Eight pipetting channels slide front to rear on one arm, down to 9 mm apart. This part is the body of four; two of them are turned over about the left-right axis. Measure from the rod's axis at the body's mid-height.
- Rod: stainless, 10 mm wide, 6 mm deep. Fittings 330 mm apart stop it after a 210 mm stroke. Its tip reaches 420 mm down and may lean 0.2 mm.
- Eight 4 mm square shafts pass at ±13 mm sideways, ±13 and ±39 mm high. One at +13 mm height, left or right, turns a 20 mm pinion with 8 mm hubs.
- Front cover: 38 x 113.2 x 1.2 mm, M2 screws at ±9, ±53 mm.
- Rail runner: face 29 mm right, centre 12.6 mm forward, 15 mm up; M3 threads at ±5, ±7.5 mm.
- NEMA 11 stepper, in front: axis 41.5 mm left, 45 mm up.
- Parts deeper than 9 mm must stay beyond 25.5 mm sideways.
- 1,200 a year.

Everything within 25.5 mm of the rod must fit a 9 mm pitch. The body is 8.8 mm thick: a 1.38 mm floor, a 6.04 mm groove for the rod, and 1.38 mm for the cover. Lands at top and bottom stand 0.18 mm proud of the cover, so closed-up blocks meet on them.

It is milled from 6061-T6, which holds such thin floors to size, and anodised because the rod slides in it.

The fittings' spacing less the stroke gives a height of 330 - 210 = 120 mm. With 0.04 mm of play the tip leans 0.02 + 0.04 x 360 / 120 = 0.14 mm at full reach.

The pinion's pocket spans both sides of the rod, so one part serves left and right shafts. All eight shafts get 8.1 mm holes, which also carry the pinion's hub.

The runner's foot is 3 mm thick and starts 26 mm out, 0.5 mm clear of passing blocks; its screws are countersunk for the same reason. The stepper sits on a 3.5 mm lobe on the other side.

The model, in FreeCAD:

```python
"""Inner block."""

import FreeCAD as App
import Part
from FreeCAD import Vector

BACK = Vector(0, 1, 0)
LEFT = Vector(-1, 0, 0)
SIDES = (-1, 1)
CLEAR = {2: 2.4, 2.5: 2.9, 3: 3.4, 4: 4.5, 5: 5.5}
SUNK_HEAD = {2: 3.8, 2.5: 4.7, 3: 6.72, 4: 8.96}
STEPPER_W = 28
STEPPER_HOLE = 11.5
STEPPER_PILOT = 22
MODULE = 1
TEETH = 18
RACK_W, RACK_T, HUB_D, POCKET_D, PLAY = 10, 6, 8, 21, 0.1
MESH = RACK_W / 2 - MODULE + MODULE * TEETH / 2
MINI_H = 10
MINI_HOLES = [(x * 5, y * 7.5) for x in SIDES for y in SIDES]
TIPS_RIGHT = 49
TIPS_WEB = 11
BLOCK_W = 51
BLOCK_H = 120
BLOCK_T = 8.8
LAND_H = 3
ROD_PLAY = 0.04
BLOCK_FACE, BLOCK_SCREWS = -(RACK_T + ROD_PLAY) / 2, [(x * 9, z * 53) for x in SIDES for z in SIDES]
LANES, PINION_Z = (-45, -15, 15, 45), (-39, -13, 13, 39)  # channels four apart share a rail and a lead screw
Z_SHAFTS = [(s * MESH, z) for s in (1, -1) for z in PINION_Z]
Y_RAIL_X = TIPS_RIGHT - TIPS_WEB + 1
RUNNER_Y = -12.6
Y_SCREW_X = -41.5
LOBE_T = 3.5


def on_y(y, points):
    return [Vector(x, y, z) for x, z in points]


def pair(centre, offset):
    return [centre + offset * s for s in SIDES]


def block(xs, ys, zs):
    size = [abs(b - a) for a, b in (xs, ys, zs)]
    return Part.makeBox(*size, Vector(min(xs), min(ys), min(zs)))


def drill(d, depth, normal, points):
    return [Part.makeCylinder(d / 2, depth, p, normal * -1) for p in points]


def sink(m, depth, normal, points):
    head = SUNK_HEAD[m] / 2
    cones = [Part.makeCone(head, 0, head, p, normal * -1) for p in points]
    return drill(CLEAR[m], depth, normal, points) + cones


def stepper_screws(centre):
    return pair(centre, Vector(STEPPER_HOLE, 0, -STEPPER_HOLE))


def stepper_seat(centre, t):
    return drill(STEPPER_PILOT + 0.5, t, BACK, [centre]) + drill(CLEAR[2.5], t, BACK, stepper_screws(centre))


def rounded_prism(y, outline, amount):
    """An outline whose corners are (u, v), or (u, v, radius) where they are rounded."""
    points = on_y(y, [corner[:2] for corner in outline])
    prism = Part.Face(Part.makePolygon(points + points[:1])).extrude(Vector(0, -amount, 0))
    for u, v, radius in (corner for corner in outline if len(corner) > 2):
        middle = Vector(u, y - amount / 2, v)
        prism = prism.makeFillet(radius, [e for e in prism.Edges if e.CenterOfMass.distanceToPoint(middle) < 0.01])
    return prism


def slot(y, z, length, d, amount):
    x, r = length / 2, d / 2
    a, b, c, e = on_y(y, [(-x, z - r), (x, z - r), (x, z + r), (-x, z + r)])
    wire = Part.Wire([
        Part.LineSegment(a, b).toShape(),
        Part.Arc(b, Vector(x + r, y, z), c).toShape(),
        Part.LineSegment(c, e).toShape(),
        Part.Arc(e, Vector(-x - r, y, z), a).toShape(),
    ])
    return Part.Face(wire).extrude(Vector(0, -amount, 0))


def runner_screws(lane):
    return [Vector(BLOCK_W / 2 + 0.5, RUNNER_Y + y, LANES[lane] + z) for y, z in MINI_HOLES]


def stepper_lane(lane):
    return LANES[(1, 0, 3, 2)[lane]]


def channel_block(lane, shoulders):
    """Guides one rod, with a foot for its runner and a lobe for its stepper; turned over, it serves a lower lane"""
    x, z, back, seat, lobe = BLOCK_W / 2, BLOCK_H / 2, BLOCK_T / 2, Y_RAIL_X - MINI_H, Y_SCREW_X - STEPPER_W / 2
    foot, screw = LANES[lane], stepper_lane(lane)
    p = rounded_prism(back, [(-x, -z), (x, -z), (x, foot - 15, 6.2), (seat, foot - 11.5), (seat, foot + 11.5), *shoulders,
                             (lobe, screw + 14.5), (lobe, screw - 14.5), (-x, screw - 14.5, 5.2)], BLOCK_T)
    p = p.cut(block((lobe, seat), (-back, BLOCK_FACE), (LAND_H - z, z - LAND_H)))  # lands at both ends meet the neighbour
    p = p.cut(block((x / 2, seat), (-back, BLOCK_FACE), (-z, z)))
    p = p.cut(block((lobe, -x), (-back, back - LOBE_T), (-z, z)))
    p = p.cut(block([s * (RACK_W + ROD_PLAY) / 2 for s in SIDES], (-back, -BLOCK_FACE), (-z, z)))
    p = p.cut(slot(-BLOCK_FACE, PINION_Z[lane], 2 * MESH, POCKET_D, BLOCK_T))
    p = p.fuse(block((x + 0.5, seat), (RUNNER_Y - 9.5, BLOCK_FACE), (foot - 11.5, foot + 11.5))).removeSplitter()
    p = p.cut(sink(3, seat - x, LEFT, runner_screws(lane)))
    p = p.cut(stepper_seat(Vector(Y_SCREW_X, back, screw), LOBE_T))
    p = p.cut(drill(HUB_D + PLAY, BLOCK_T, BACK, on_y(back, Z_SHAFTS)))
    p = p.cut(drill(2, BLOCK_T, BACK, on_y(back, BLOCK_SCREWS)))
    return p.removeSplitter()


x, z = BLOCK_W / 2, BLOCK_H / 2

result = channel_block(2, [(x, LANES[2] + 15, 6.2), (x, z), (-x, z)])
Part.show(result)
```
